The oil filler of a diffusion pump needs a plug that seals against vacuum and also shows the oil level. The user pulls it by hand when the pump is cold and vented.

Depths are from the filler's top face.

- Filler: 8 mm bore, with a recess 13 mm across and 1.5 mm deep at the mouth. The flat face round it extends to 14.8 mm. Under the plug, the bore is open only to the boiler, through a cross tube that lies below the oil's surface.
- Seal: an O-ring, 7.5 × 2 mm, lies in the recess and comes out with the plug. Squeeze 20 to 28%, however hard the cap is tightened.
- Cap: screws onto the filler's M16 × 1 thread and presses the plug down. The plug must fit inside that thread. The cap's roof is 2 mm thick with an 11 mm hole, through which the plug is gripped.
- Levels: 60 ml reads at 27.5 mm and 50 ml at 30 mm, with the oil's creep up the bore allowed for (estimates, to be tested).
- Silicone oil, vacuum below, air above.
- 400 a year.

Plug, handle and gauge share one axis, so they are turned as one piece from 304 stainless. There is no joint to leak or work loose.

A flange, 14.6 mm across and 2 mm thick, passes inside the cap's thread and lands on the filler's flat face. This metal stop leaves the O-ring exactly the 1.5 mm of the recess. Stretched onto the 7.9 mm pilot, its cord thins to about 1.95 mm, so the squeeze is (1.95 − 1.5) / 1.95 = 23% at any tightening force.

The pilot is 5 mm long and has 0.05 mm a side in the bore. It keeps the rod central. The rod is 4 mm thick, 2 mm clear of the bore all round, so it is not wiped on the way out. It reaches 33 mm below the filler's face, 3 mm past the lower mark. The marks are turned grooves, which solvent cannot remove.

The first pull after a run does not show the level. The pump has emptied the bore of air, so venting drives the oil up to the plug and wets the whole rod. Lifting the plug lets air in, and the oil falls back. The user must then wipe the rod, the pilot and the mouth of the bore, lower the plug slowly until its O-ring rests in the recess, and lift it out again to read. Oil left in the 0.05 mm gap would trap air under the pilot. That air would push the oil down ahead of the plug, by up to 3 mm, and 60 ml would read below the 50 ml mark.

Above, a 10.5 mm stem passes through the cap's hole and stands 13 mm above its roof for the fingers. It has one shallow groove.

The part in CadQuery (millimetres):

```python
"""Dipstick."""

import cadquery as cq

EDGE = 0.3  # chamfer on turned edges
PLUG_D, PLUG_T, PILOT_D, PILOT_L = 14.6, 2, 7.9, 5
STEM_D, STEM_L, STEM_GROOVE_AT, GROOVE_W, GROOVE_DEEP = 10.5, 15, 6.5, 0.7, 0.4
DIP_D, DIP_L, DIP_MARKS = 4, 33, (27.5, 30)  # 60 and 50 ml, with the oil's creep up the bore


def tube(d, wall, length):
    return cq.Workplane("XY").circle(d / 2).circle(d / 2 - wall).extrude(length)


def make_drain_plug():
    pilot = cq.Workplane("XY").circle(PILOT_D / 2).extrude(-PILOT_L).faces("<Z").edges().chamfer(0.5)
    return cq.Workplane("XY").circle(PLUG_D / 2).extrude(PLUG_T).union(pilot)


stem = cq.Workplane("XY").circle(STEM_D / 2).extrude(PLUG_T + STEM_L)
dip = cq.Workplane("XY").circle(DIP_D / 2).extrude(-DIP_L)

part = make_drain_plug().union(stem).union(dip)
part = part.faces("<Z or >Z").edges().chamfer(EDGE)
part = part.cut(tube(STEM_D, GROOVE_DEEP, GROOVE_W).translate((0, 0, PLUG_T + STEM_GROOVE_AT)))
for mark in DIP_MARKS:
    part = part.cut(tube(DIP_D, GROOVE_DEEP, GROOVE_W).translate((0, 0, -mark)))

result = part
```
